Between a robot's tool flange and the motorised slide of a laser cutting head, this part holds the slide's back 85 mm ahead of the flange. The flange is ISO 9409-1-40-4-M6 on a rim of 60 mm: four M6 on a 40 mm circle, a 25 mm H7 recess 6 mm deep and a 6 mm dowel 20 mm above the axis. The slide has a 58 mm recess 3 mm deep, four M5 screws that come from its front on a 72 mm circle, and a slot for a 5 mm dowel 36 mm below the axis. Slide and head weigh about 5 kg, and the slide can press the head on the work with up to 1,200 N, across the axis and 187 mm from the flange; 120 a year.

Two round bolt patterns on one axis suggest a turned piece, and weight here costs the wrist, so it is a hollow spool in aluminium 6061-T6.

The M6 screws must go in from inside. Their 10 mm heads on the 40 mm circle reach out to 50 mm, so the bore is 52 mm; with the flange's 60 mm outside that leaves a 4 mm wall. The 1,200 N push makes 224 N m at the flange, and the tube's section modulus of 9.2 cm³ keeps that under 25 MPa. The screws bear on a floor 12 mm thick.

The front rim is 84 mm across and 10 mm thick, to hold the M5 threads. Pilots of 25 and 58 mm centre the two joints, and a reamed hole at each end sets the angle: the flange's dowel slides in one, the slide's is pressed into the other. Four 4 mm vents pierce the wall near the floor.

The model, in FreeCAD:

```python
"""Adapter. z = 0 is the flange's face, +Z runs ahead to the slide, and +Y is up."""

import math
import FreeCAD as App
import Part
from FreeCAD import Vector

CLEAR = {3: 3.4, 4: 4.5, 5: 5.5, 6: 6.6, 8: 9, 10: 11, 12: 13.5, 16: 17.5}


def polar(radius, angle):
    return radius * math.cos(math.radians(angle)), radius * math.sin(math.radians(angle))


def ring(pcd, count, start=0):
    return tuple(polar(pcd / 2, start + 360 * k / count) for k in range(count))


FLANGE_D = 60
FLANGE_RECESS = 25
FLANGE_HOLES = ring(40, 4, 45)
FLANGE_DOWEL = ((0, 20),)
ADAPTER_LENGTH, ADAPTER_FLOOR, ADAPTER_RIM, ADAPTER_RIM_T, ADAPTER_HOLES = 85, 12, 84, 10, ring(72, 4, 45)
ADAPTER_PILOT, ADAPTER_DOWEL = 58, ((0, -36),)  # a pilot, and a dowel in an oblong hole, locate the stage
FLANGE_SLIP = 6.02  # the 6 mm dowel is pressed into the flange, and slides in the adapter


def half(profile):
    """The half section of a turned piece, from corners (diameter, z)."""
    points = [Vector(d / 2, 0, z) for d, z in profile]
    return Part.Face(Part.makePolygon(points + points[:1]))


def drill(size, depth, z, spots):
    """Upright holes that start at z and run up by depth."""
    return [Part.makeCylinder(size / 2, depth, Vector(x, y, z)) for x, y in spots]


ADAPTER_PROFILE = [(12, -5), (FLANGE_RECESS - 1, -5), (FLANGE_RECESS - 0.02, -4.5), (FLANGE_RECESS - 0.02, 0), (FLANGE_D - 1, 0), (FLANGE_D, 0.5), (FLANGE_D, ADAPTER_LENGTH - ADAPTER_RIM_T),
                   (ADAPTER_RIM, ADAPTER_LENGTH - ADAPTER_RIM_T), (ADAPTER_RIM, ADAPTER_LENGTH), (ADAPTER_PILOT - 0.02, ADAPTER_LENGTH), (ADAPTER_PILOT - 0.02, ADAPTER_LENGTH + 2),
                   (ADAPTER_PILOT - 1, ADAPTER_LENGTH + 2.5), (52, ADAPTER_LENGTH + 2.5), (52, ADAPTER_FLOOR), (12, ADAPTER_FLOOR)]
ADAPTER_CUTS = (drill(CLEAR[6], ADAPTER_FLOOR + 1, 0, FLANGE_HOLES) + drill(FLANGE_SLIP, 7, 0, FLANGE_DOWEL)
                + drill(5, ADAPTER_RIM_T + 2, ADAPTER_LENGTH - ADAPTER_RIM_T - 1, ADAPTER_HOLES + ADAPTER_DOWEL))
ADAPTER_VENTS = [Part.makeCylinder(2, 8, Vector(x, y, 24), Vector(-x, -y, 0)) for x, y in ring(FLANGE_D + 2, 4, 45)]

piece = half(ADAPTER_PROFILE).revolve(Vector(0, 0, 0), Vector(0, 0, 1), 360)
result = piece.cut(ADAPTER_CUTS + ADAPTER_VENTS)
Part.show(result)
```
